- One of two floor members under a welding positioner. It carries a side upright and spreads its load to two feet.
- Datum: the member's mid-length and centre line; heights from the floor.
- Feet: plates 100 mm square and 6 mm thick, centred 275 mm either side of mid-length and 14 mm outboard.
- Floor bolts: 49 mm outboard of the centre line, with 20 mm washers that must stay clear.
- Upright: a 12 mm plate standing on top, its middle 1 mm outboard, 46 mm above the floor, from 222 mm in front of mid-length to 158 mm behind.
- Two cross members, 63 mm wide and 40 mm high, meet the inner side at ±195 mm.
- Load through the upright: 4.5 kN down at 54 mm in front of mid-length, with 0.9 kN m fore and aft.
- Indoors, with grinding dust. 600 a year.

The height is settled: 46 mm less the 6 mm foot leaves 40. A 63 × 40 mm rolled channel in S235 fills it and needs only two square saw cuts.

It lies open side down. The flat web carries the upright, and the flange edges stand on the feet. Its side is 31.5 mm from the centre line, so a floor washer clears it by 7.5 mm.

The longest free stretch runs from the back of the upright to the rear foot's middle, 117 mm. With the moment acting backwards, that foot carries 4.5 × 0.4 + 0.9 / 0.55 = 3.4 kN. The bending moment is 3.4 × 117 = 400 N m. On a section modulus of 4.5 cm³ that is 89 MPa, against a yield of 235.

A length of 650 mm ends flush with the feet.

The part in FreeCAD (millimetres):

```python
"""Runner, drawn upside down: z = 0 is the web's outer face, which lies on top, 46 mm above the floor."""

import FreeCAD as App
import Part
from FreeCAD import Vector

CHANNEL_W, CHANNEL_H, CHANNEL_WEB, CHANNEL_HEEL, CHANNEL_TOE, CHANNEL_ROOT = 63, 40, 4.8, 9, 5.5, 7.5  # GB/T 706 channel 6.3
RUNNER_L = 650


def mirrored(half):
    """The corners of a section, from those of its right half."""
    return half + [(-y, z) for y, z in half[::-1]]


length = RUNNER_L

side = CHANNEL_W / 2
half = [(side, 0), (side, CHANNEL_H), (side - CHANNEL_TOE, CHANNEL_H), (side - CHANNEL_HEEL, CHANNEL_WEB)]
points = [Vector(-length / 2, y, z) for y, z in mirrored(half)]
section = Part.Face(Part.makePolygon(points + points[:1]))
channel = section.extrude(Vector(length, 0, 0))

# Root fillets, along the two inner corners
roots = [
    e for e in channel.Edges
    if abs(abs(e.CenterOfMass.y) - (side - CHANNEL_HEEL)) < 0.001 and abs(e.CenterOfMass.z - CHANNEL_WEB) < 0.001
]
result = channel.makeFillet(CHANNEL_ROOT, roots)
Part.show(result)
```
